- Carries two diagonally opposite legs of a shower chair and supports the seat.
- Datum: the point under the seat where this frame crosses a second one; heights down from the seat's groove floor.
- The seat's groove takes a 25 mm tube. M6 screws pass up into the seat 134 mm ahead of the datum and 143 mm behind it; the seat grows 0.6 mm at each in hot water.
- At the datum an M6 screw from below needs a thread.
- Each end slides in a lower leg of 25.6 mm bore, splayed 6 degrees. The floor is 371 mm down, with the soles 248 mm ahead and 282 mm behind.
- An 8 mm locking button passes the inner wall 117 mm up the leg from the floor; at that setting the leg's collar reaches 273 mm up.
- Load: 735 N at the datum, soles up to 261 and 295 mm out. Wet, soapy. 60,000 a year.

Bending at the crossing decides the tube. With the legs out and the feet free to slide, 735 N gives 735 x 0.261 x 0.295 / 0.556 = 102 N m. Anodised 6061-T6 of 25 x 1.5 mm would have about 420 mm³ left beside the hole there and see 242 MPa, just over the yield of 240 MPa in this extreme case, so it could stay bent under its load. The wall is therefore 2 mm, which leaves about 520 mm³ and brings the stress down to 196 MPa.

This wall narrows the bore from 22 to 21 mm, so the designer of the parts in each end is asked for a button 0.7 mm longer, as its spring's 14 mm strip lies that much nearer the axis; for a spring whose arm without the button is 13 mm shorter; and for a plug whose skirt and hole are 1 mm smaller across. The second frame's designer is asked for the same wall, so that all four legs share these parts.

The frame is a plain U with two bends of 50 mm radius, twice the diameter. They start about 42 mm above the collars, so the legs slide on straight tube only. The outside of a bend stretches by 12.5 / 50 = 25%, at which T6 tube cracks, so the tube is bent as T4 and aged to T6 afterwards.

At the crossing a 9 mm hole through the lower wall alone takes a rivet nut; the upper wall stays whole. The two seat screws pass slots of 6.6 x 8.6 mm, long along the tube, which let the seat grow. Their unequal distances let the frame fit only one way round. The 8.5 mm button holes also pierce one wall, facing inward.

The model, in FreeCAD:

```python
"""Upper frame. x runs along it from the datum toward the rear leg; z runs up from the floor, 371 mm under the datum."""

from math import cos, radians, sin, tan

import FreeCAD as App
import Part
from FreeCAD import Vector

SEAT_Z = 386
SEAT_FLOOR = 15
FRAME_D, FRAME_ANGLE, SPLAY, BEND_R = 25, 39, 6, 50
FRAME_SPAN, CROSSING = 530, 17  # from sole to sole; they cross this far ahead of their middles, so that the rear feet stand wider than the front ones
TUBE_WALL = 2  # at 1.5 the tube would yield beside the nut's hole
FRONT_SCREW_R = 134  # nearer than the rear screw, so that a frame fits one way round
HOLE_D = 8.5
HOLE_FIRST = 117
FRAME_END = 76
BACK_X = 111
SLOT_W, SLOT_L = 6.6, 8.6  # one round hole locates a tube; slots along it leave room for the shell to grow in hot water
NUT_D = 9
FRAME_TOP = SEAT_Z - SEAT_FLOOR
FRAME_Z = FRAME_TOP - FRAME_D / 2
REACHES = (CROSSING - FRAME_SPAN / 2, CROSSING + FRAME_SPAN / 2)  # front and rear sole
REAR_SCREW_R = BACK_X / cos(radians(FRAME_ANGLE))


def in_plane(reach):
    """A leg's place in its frame: z up the leg from the sole, x toward the crossing."""
    inward = -1 if reach > 0 else 1
    c, s = cos(radians(SPLAY)), sin(radians(SPLAY))
    rotation = App.Rotation(
        Vector(inward * c, 0, -s), Vector(0, inward, 0), Vector(inward * s, 0, c), "ZXY"
    )
    return App.Placement(Vector(reach, 0, 0), rotation)


def up_leg(leg, s):
    """A point on a leg's centre line."""
    return leg.multVec(Vector(0, 0, s))


def mid_bend(corner, level):
    """The middle of a knee's arc, from its corner and its end on the level run."""
    centre = level - Vector(0, 0, BEND_R)
    return centre + (corner - centre).normalize() * BEND_R


def sweep(radius):
    """A solid rod along the frame's centre line."""
    profile = Part.Wire(Part.makeCircle(radius))
    # The quarter turn keeps the seam on the tube's side, clear of the holes.
    profile.Placement = front * App.Placement(
        Vector(0, 0, FRAME_END), App.Rotation(Vector(0, 0, 1), 90)
    )
    return path.makePipeShell([profile], True, False)


def slot(x):
    """A slot along the tube, through both walls."""
    a, r = (SLOT_L - SLOT_W) / 2, SLOT_W / 2
    z = FRAME_Z - FRAME_D
    edges = [
        Part.LineSegment(Vector(x - a, -r, z), Vector(x + a, -r, z)),
        Part.Arc(Vector(x + a, -r, z), Vector(x + a + r, 0, z), Vector(x + a, r, z)),
        Part.LineSegment(Vector(x + a, r, z), Vector(x - a, r, z)),
        Part.Arc(Vector(x - a, r, z), Vector(x - a - r, 0, z), Vector(x - a, -r, z)),
    ]
    wire = Part.Wire([edge.toShape() for edge in edges])
    return Part.Face(wire).extrude(Vector(0, 0, 2 * FRAME_D))


legs = [in_plane(reach) for reach in REACHES]
front, rear = legs
knee = FRAME_Z / cos(radians(SPLAY))
bend = BEND_R * tan(radians(90 - SPLAY) / 2)  # from a knee to the ends of its arc

front_bend, rear_bend = up_leg(front, knee - bend), up_leg(rear, knee - bend)
front_level = up_leg(front, knee) + Vector(bend, 0, 0)
rear_level = up_leg(rear, knee) - Vector(bend, 0, 0)
path = Part.Wire([
    Part.LineSegment(up_leg(front, FRAME_END), front_bend).toShape(),
    Part.Arc(front_bend, mid_bend(up_leg(front, knee), front_level), front_level).toShape(),
    Part.LineSegment(front_level, rear_level).toShape(),
    Part.Arc(rear_level, mid_bend(up_leg(rear, knee), rear_level), rear_bend).toShape(),
    Part.LineSegment(rear_bend, up_leg(rear, FRAME_END)).toShape(),
])
tube = sweep(FRAME_D / 2).cut(sweep(FRAME_D / 2 - TUBE_WALL))

# A button's or nut's hole passes one wall, the others both.
for x in (-FRONT_SCREW_R, REAR_SCREW_R):
    tube = tube.cut(slot(x))
nut = Part.makeCylinder(NUT_D / 2, FRAME_D, Vector(0, 0, FRAME_Z), Vector(0, 0, -1))
tube = tube.cut(nut)

for leg in legs:
    button = Part.makeCylinder(
        HOLE_D / 2, FRAME_D, up_leg(leg, HOLE_FIRST), leg.Rotation.multVec(Vector(1, 0, 0))
    )
    tube = tube.cut(button)

result = tube
Part.show(result)
```
